- Job: the top deck of a small maze robot. It carries the controller board and the battery above the wheels.
- Datum: deck centre; forward is −y.
- Four M3 rods on a 117 mm circle, at 45 degrees to the axes, clamp it on sleeves 7 mm across.
- The controller board stands on four 7 mm posts with M3 screws at (±32.5, −4.5) and (±32.5, −49.5). Its rear edge is at y = −2.
- The battery, 68 × 30, lies flat with its middle at y = 32.5.
- Twelve wires of 1.3 mm pass down between board and battery, fed through singly. A cable tie round them below, 7.9 mm deep over its head, must not pull through when the robot is lifted by its cables.
- The tyres' tops are 6 mm below the underside.
- A hand may press down with 50 N.
- Everything turns inside a 138 mm circle. One is needed a year.

A flat plate with nine openings could be sawn, but a single print in PLA needs no marking out or drilling. It lies flat on the printer, top face upward.

I make it a 24-sided disc, 130 mm over the corners. The front posts decide that size: their screws sit 59.2 mm from the centre, and the 7 mm posts reach 62.7. The tyres pass below, so the plate stays whole over them.

Rods and posts get 3.4 mm clearance holes. The wires go through a 24 × 6 mm slot at y = 11, between board and battery. It is wide enough to feed them singly and too narrow for the tie with its head, which stops against the underside. Its edges are chamfered 0.4 mm for the insulation's sake.

Thickness is 5 mm. With 50 N in the middle of the 83 mm between rods, the moment is 1,030 N mm. Counting only 83 mm of width less the slot, that gives about 4 MPa, which PLA bears easily.

CAD program (build123d, mm):

```python
"""Upper disc."""

import math
from build123d import *

DISC_D = 130  # over the corners
DISC_FLATS = 24
DISC_T = 5
DISC_EDGE = 0.4
ROD_CIRCLE = 117
SLOT_Y = 11  # cable slot in the upper disc
SLOT_L, SLOT_W = 24, 6  # the harness is fed up through it by its single ends
M3_HOLE = 3.4
MAIN_Y = -27
MAIN_SCREWS = (65, 45)
RODS = [(ROD_CIRCLE / 2 * math.cos(a), ROD_CIRCLE / 2 * math.sin(a)) for a in map(math.radians, (45, 135, 225, 315))]
MAIN_HOLES = [(s * MAIN_SCREWS[0] / 2, t * MAIN_SCREWS[1] / 2) for s in (-1, 1) for t in (-1, 1)]
POSTS = [(x, MAIN_Y + y) for x, y in MAIN_HOLES]


def disc_blank():
    with BuildPart() as blank:
        with BuildSketch():
            RegularPolygon(DISC_D / 2, DISC_FLATS)
        extrude(amount=DISC_T)
        chamfer(blank.faces().sort_by(Axis.Z)[0].edges(), DISC_EDGE)  # takes up the first layer's spread
        with Locations(*RODS):
            Hole(M3_HOLE / 2)
    return blank.part


blank = disc_blank()
with BuildPart() as disc:
    add(blank)
    with Locations(*POSTS):
        Hole(M3_HOLE / 2)
    with BuildSketch():
        with Locations((0, SLOT_Y)):
            SlotOverall(SLOT_L, SLOT_W)
    extrude(amount=DISC_T, mode=Mode.SUBTRACT)
    chamfer([e for e in disc.edges().filter_by(Plane.XY) if abs(e.center().X) < SLOT_L / 2 + 1 and abs(e.center().Y - SLOT_Y) < SLOT_W], DISC_EDGE)

result = disc.part
```
